Every damper of a prosthetic knee has two rotary throttles, so 3,000 of these turning inner parts are needed a year. The fixed sleeve round it has a 5 mm bore, 22.3 mm long; heights are from its lower end. Two opposed 2.5 mm ports enter at 8.5 mm with oil at up to 160 bar, which must leave downward at 7 to 12 bar, into an 8.7 x 1.7 mm recess with a 5 mm drain in the middle of its floor. In 110° of turn the flow goes from fully open to shut: coarse control for the swinging leg up to 60°, then very fine control to about 100° for standing. A gearmotor gives 0.04 N·m through a disc with a slot 1.55 mm wide and 2.2 mm deep, its mouth at 25.9 mm. A ring magnet with a 4 mm bore, 3 mm high, sits at 22.5 mm. No oil may reach it, and the pressure below must not push the part out.

With only 0.04 N·m to turn it, the core must not be pressed sideways by 160 bar. A 2.5 mm hole straight through faces both ports, so the forces cancel. Oil leaves through a 3.2 mm bore that opens downward.

Hole and port each cover 60° of the 5 mm circle, so they have passed each other after 60° of turn. From there two tapering grooves, 0.4 mm wide, meter the oil and run out at 102°.

Fine edges need a hard, close fit: 420 stainless steel, turned, hardened to 54 HRC and ground to 4.98 mm. A 6.5 mm flange under the sleeve stops the core from being pushed out. Higher up, a small groove with a 0.8 mm hole drains leakage back into the bore, so the O-ring above it seals only the low pressure. The bore ends below the O-ring's groove, where the core is just 3.3 mm thick. A 3.94 mm stem takes the magnet, and a 1.5 mm tang the disc.

CAD program (CadQuery, mm):

```python
"""Valve core. The sleeve's lower end is at z = 24."""

import math
import cadquery as cq


def sin(degrees):
    return math.sin(math.radians(degrees))


def cos(degrees):
    return math.cos(math.radians(degrees))


def steps(z, *lengths, edge=0.3):
    """The outer line of a turned piece, from z upward through (diameter, up to z, chamfer if not edge).
    Ends and shoulders are chamfered, grooves are not."""
    out = []
    size = [-math.inf, *(n[0] for n in lengths), -math.inf]
    groove = lambda k: 0 < k <= len(lengths) and size[k - 1] > size[k] < size[k + 1]
    for k, (d, top, *own) in enumerate(lengths, 1):
        c = own[0] if own else edge
        low, high = (c and size[k] - size[j] > 2 * c and not groove(j) for j in (k - 1, k + 1))
        out += [(d - 2 * c, z), (d, z + c)] if low else [(d, z)]
        out += [(d, top - c), (d - 2 * c, top)] if high else [(d, top)]
        z = top
    return out


BOND = 0.06
PORT_Z = 32.5
CORE_D = 5
SLEEVE_Z = 24
PORT_D = 2.5
CORE_RING_Z = 39.5
FEATHER_WIDTH, FEATHER_OFFSET, FEATHER_END = 0.4, 0.75, 72
TANG, RING_MAGNET_Z, TANG_Z, CORE_TOP, CORE_BORE = 1.5, 46.5, 49.7, 52, 3.2
CORE_GROUND, RELIEF_Z, RELIEF = CORE_D - 0.02, 36.2, 0.8    # a groove and a hole drain what leaks, and keep the pressure off the O-ring
VALVE_CORE = (steps(22.4, (6.5, SLEEVE_Z - 0.05), (CORE_GROUND, RELIEF_Z - RELIEF / 2), (4.5, RELIEF_Z + RELIEF / 2), (CORE_GROUND, CORE_RING_Z - 0.75),
                    (3.3, CORE_RING_Z + 0.75), (CORE_GROUND, RING_MAGNET_Z, 0), (4 - BOND, CORE_TOP)),
              [(CORE_BORE, 22.4), (CORE_BORE, 36.7), (0, 37.7), (0, CORE_TOP)])


def half_section(outside, inside):
    """The sketch of a turned piece from its outer and inner lines (diameter, z), both listed upward."""
    return cq.Workplane("XZ").polyline([(d / 2, z) for d, z in outside + inside[::-1]]).close()


def feather_centre():
    """The middle of the arc that is a metering groove's floor; the port lies along +y."""
    return cos(FEATHER_END) * FEATHER_OFFSET, -sin(FEATHER_END) * FEATHER_OFFSET


port_plane = cq.Workplane("XY", origin=(0, 0, PORT_Z))
feather = (
    port_plane.rect(CORE_D, CORE_D, centered=False)
    .extrude(FEATHER_WIDTH / 2, both=True)
    .cut(
        port_plane.pushPoints([feather_centre()])
        .circle(math.hypot(CORE_GROUND / 2, FEATHER_OFFSET))
        .extrude(FEATHER_WIDTH, both=True)
    )
)
port = cq.Workplane("XZ", origin=(0, 0, PORT_Z)).circle(PORT_D / 2).extrude(10, both=True)
relief = cq.Workplane("XZ", origin=(0, 0, RELIEF_Z)).circle(RELIEF / 2).extrude(10, both=True)
tang_sides = (
    cq.Workplane("XY", origin=(0, 0, TANG_Z))
    .rarray(TANG + 4, 1, 2, 1)
    .rect(4, 8)
    .extrude(5)
)

core = (
    half_section(*VALVE_CORE)
    .revolve(360, (0, 0, 0), (0, 1, 0))
    .cut(port)
    .cut(relief)
    .cut(feather)
    .cut(feather.rotate((0, 0, 0), (0, 0, 1), 180))
    .cut(tang_sides)
)

result = core
```
